A hand dial on the end of our grinder moves the spindle's quill by 6 mm, 1 mm a turn. Please design the screw that the dial turns. It mustn't move along its axis.

Zero is the inner face of the fixed ring that carries it.

Outward:
- the ring's 10 mm bore, to 13 mm
- a scale ring, 10 mm bore, to 25 mm
- a knob 43 mm across, with a 10 mm blind bore ending at 35.5 mm

Scale ring and knob are each fixed to the screw by an M4 set screw, and so keep it from moving inward.

Inward, in a 20 mm hole for the first 6 mm:
- a bronze thrust plate, 10.8 x 18 x 1 mm, against the fixed ring
- the quill's bronze nut, M8x1, from 8 to 21 mm at mid-stroke
- the turning spindle's tail, at 23 mm at mid-stroke

Nut and tail move 3 mm each way. The quill can push back with 200 N; grinding itself gives 30 N. Annual need: 1,000.

The screw has to turn freely, stay in place and keep hold of a nut that travels 6 mm. It is turned from C45, with journal and thrust collar in one chucking so that the collar's face runs square.

The collar is 17 mm across and 3 mm thick, and pushes on the thrust plate. With the nut right back, 1 mm is left between them. 200 N on about 115 mm² of its face is under 2 MPa.

The M8x1 thread ends 18 mm inward. The spindle's tail comes to 20 mm at most, so 2 mm always stay between the still part and the turning one. With the quill right forward, 7 mm of the nut are still on the screw.

The journal is 9.96 mm and runs on through scale ring and knob, ending 0.5 mm short of the knob's floor. With a friction of 0.15, moving 200 N takes about 0.37 N m, or 17 N at the knob's rim.

The part in CadQuery (millimetres):

```python
"""Quill screw. The fixed ring's inner face, the brief's zero, is at z = 173; +z runs outward to the knob."""

from math import radians, tan
import cadquery as cq

RUN = 0.04
CENTRE_D = 3.5
QUILL_STROKE = 6
SPINDLE_TAIL_X = 150
QUILL_SCREW_D = 8
QUILL_SHAFT_D = 10
QUILL_SPIGOT_D = 20
QUILL_SPIGOT_X = 173
QUILL_COLLAR_X = 169
QUILL_KNOB_FLOOR_X = 208.5
THRUST_PLATE_T = 1
SPINDLE_TAIL_GAP = 2
QUILL_SCREW_TIP_X = SPINDLE_TAIL_X + QUILL_STROKE / 2 + SPINDLE_TAIL_GAP


def turned(*profile):
    """Revolves the outline (radius, z) about z."""
    return cq.Workplane("XZ").polyline(profile).close().revolve(360, (0, 0, 0), (0, 1, 0))


def plug(d, z0, z1, edge=0.4):
    """A plug with its outer edges broken."""
    return (
        cq.Workplane("XY", origin=(0, 0, z0))
        .circle(d / 2)
        .extrude(z1 - z0)
        .edges("%CIRCLE")
        .chamfer(edge)
    )


def groove(d, depth, z0, z1, flank=0):
    """Round a shaft of diameter d; its side at z1 may slope outward by flank."""
    r = d / 2
    return turned((r - depth, z0), (r, z0), (r, z1 + flank), (r - depth, z1))


def relief(d, pitch, shoulder, way):
    """The run-out of an outside thread that lies that way from its shoulder."""
    return groove(d, 0.75 * pitch, shoulder, shoulder + way * max(1, 1.5 * pitch), way * 0.75 * pitch)


def centre_hole(z, way, d=CENTRE_D):
    return turned((0, z), (d / 2, z), (0, z + way * d / 2 / tan(radians(30))))


result = (
    plug(QUILL_SCREW_D, QUILL_SCREW_TIP_X, QUILL_SPIGOT_X - 2, 0.8)
    .union(plug(QUILL_SPIGOT_D - 3, QUILL_COLLAR_X, QUILL_SPIGOT_X - THRUST_PLATE_T))
    .union(plug(QUILL_SHAFT_D - RUN, QUILL_SPIGOT_X - 2, QUILL_KNOB_FLOOR_X - 0.5))
    .cut(relief(QUILL_SCREW_D, 1, QUILL_COLLAR_X, -1))
    .cut(centre_hole(QUILL_KNOB_FLOOR_X - 0.5, -1))
)
```
